- Carries one front wheel of a 10 kg garden robot and swivels freely under its floor.
- Datum: the upright stem's axis, with heights from the ground.
- Stem: plain steel, 10 mm. Its 14 mm head, 2.5 mm high, bears upward at height 88. The stem must not turn or slip in this part.
- A bearing flange, 18 mm across, rests on this part at height 102.
- Wheel: 85 mm across, 38 mm wide, 40 mm over its side shims. Its 8 mm axle lies 18 mm behind the stem at height 42.5.
- Loads: 17 N at rest, 100 N in a hole, 50 N sideways at the wheel.
- Stay within 60 mm of the stem's axis at every angle.
- Wet grass, mud, sun.
- 40,000 a year.

The sideways push decides the legs. If one leg takes all 50 N at the axle, its root under the crown, 30 x 4 mm at height 85, lies 42.5 mm above: 50 × 42.5 / (30 × 4² / 6) = 27 MPa. Glass-filled PA6 carries that even when damp, and moulding makes legs, crown and boss in one piece.

The legs stand 40.2 mm apart at the axle, so the wheel with its shims has 0.2 mm of play. They sweep back from the crown to give the 18 mm trail. About 5 mm of material or more surrounds each 8.1 mm axle hole.

The crown is 4 mm thick and starts at height 88, some 3 mm above the tyre. A 17.6 mm boss rises from it to the bearing flange at 102, with a rib towards each leg. The stem's hole is 9.92 mm over the lower 7 mm, where it grips, and opens slightly above, so the stem presses in straight from below.

The part in CadQuery (millimetres):

```python
"""Caster fork."""

import math
import cadquery as cq

CASTER_R = 42.5
TRAIL = 18
SEAT_GRIP = 0.04
FLOOR_Z = 104
STEM_D = 10
STEM_FOOT = 88
BUSH_FLANGE = 2
FORK_GAP, FORK_WALL, FORK_TOP, FORK_NOSE = 20.1, 4, FLOOR_Z - BUSH_FLANGE, (14, STEM_FOOT + 1.5)
CASTER_BEARING = (8, 22, 7)


def lean(height, draft):
    return abs(height) * math.tan(math.radians(draft))


def arch(foot, top, radius):
    """A symmetric block along x, from the (y, z) of its foot and of its rounded top corner."""
    return (
        cq.Workplane("YZ", origin=(-40, 0, 0))
        .polyline([foot, top, (-top[0], top[1]), (-foot[0], foot[1])])
        .close()
        .extrude(80)
        .edges("|X and >Z")
        .fillet(radius)
    )


def fork_gap():
    return arch((FORK_GAP + 0.1, CASTER_R - 10), (FORK_GAP - 0.5, STEM_FOOT), 3)


def fork_side():
    crown, foot = STEM_FOOT + 4, CASTER_R - 9
    back, front = (-TRAIL - 9, CASTER_R + 2), (13.8, crown - 14)
    return (
        cq.Workplane("XZ", origin=(0, 30, 0))
        .polyline([(-14, crown), back, (-TRAIL - 9.2, foot), (13 - TRAIL, foot), front, FORK_NOSE, (13.95, crown)])
        .close()
        .extrude(60)
        .edges(cq.selectors.NearestToPointSelector((back[0], 0, back[1])))
        .fillet(20)
        .edges(cq.selectors.NearestToPointSelector((front[0], 0, front[1])))
        .fillet(20)
    )


def make_fork():
    """z is the stem, from the ground; the wheel trails toward -x."""
    crown, foot, outer, r = STEM_FOOT + 4, CASTER_R - 9, FORK_GAP + FORK_WALL, STEM_D / 2 - SEAT_GRIP
    height = FORK_TOP - (crown - 1)
    narrowing = lean(height, 1)

    boss = cq.Workplane(
        obj=cq.Solid.makeCone(17.6 / 2, 17.6 / 2 - narrowing, height, cq.Vector(0, 0, crown - 1))
    )
    rib = (
        cq.Workplane("YZ", origin=(-2, 0, 0))
        .polyline([(7, crown - 1), (17, crown - 1), (17, crown + 0.5), (7, FORK_TOP - 2)])
        .close()
        .extrude(4)
        .intersect(
            cq.Workplane("XY", origin=(0, 15, crown - 1))
            .rect(2.8, 30)
            .workplane(offset=height)
            .rect(2.8 - 2 * narrowing, 30 - 2 * narrowing)
            .loft(ruled=True)
        )
    )
    stem_seat = (
        cq.Workplane("XZ")
        .polyline([
            (0, STEM_FOOT),
            (r + 0.4, STEM_FOOT),
            (r, STEM_FOOT + 0.4),
            (r, STEM_FOOT + 7.5),
            (r + 0.07, FORK_TOP),
            (0, FORK_TOP),
        ])
        .close()
        .revolve(360, (0, 0), (0, 1))
    )
    axle_hole = (
        cq.Workplane("XZ", origin=(-TRAIL, 30, CASTER_R))
        .circle((CASTER_BEARING[0] + 0.1) / 2)
        .extrude(60)
    )

    return (
        fork_side()
        .intersect(arch((outer + 0.1, foot), (outer - 0.6, crown), 7))
        .cut(fork_gap())
        .union(boss)
        .union(rib)
        .union(rib.mirror("XZ"))
        .cut(stem_seat)
        .cut(axle_hole)
    )


result = make_fork()
```
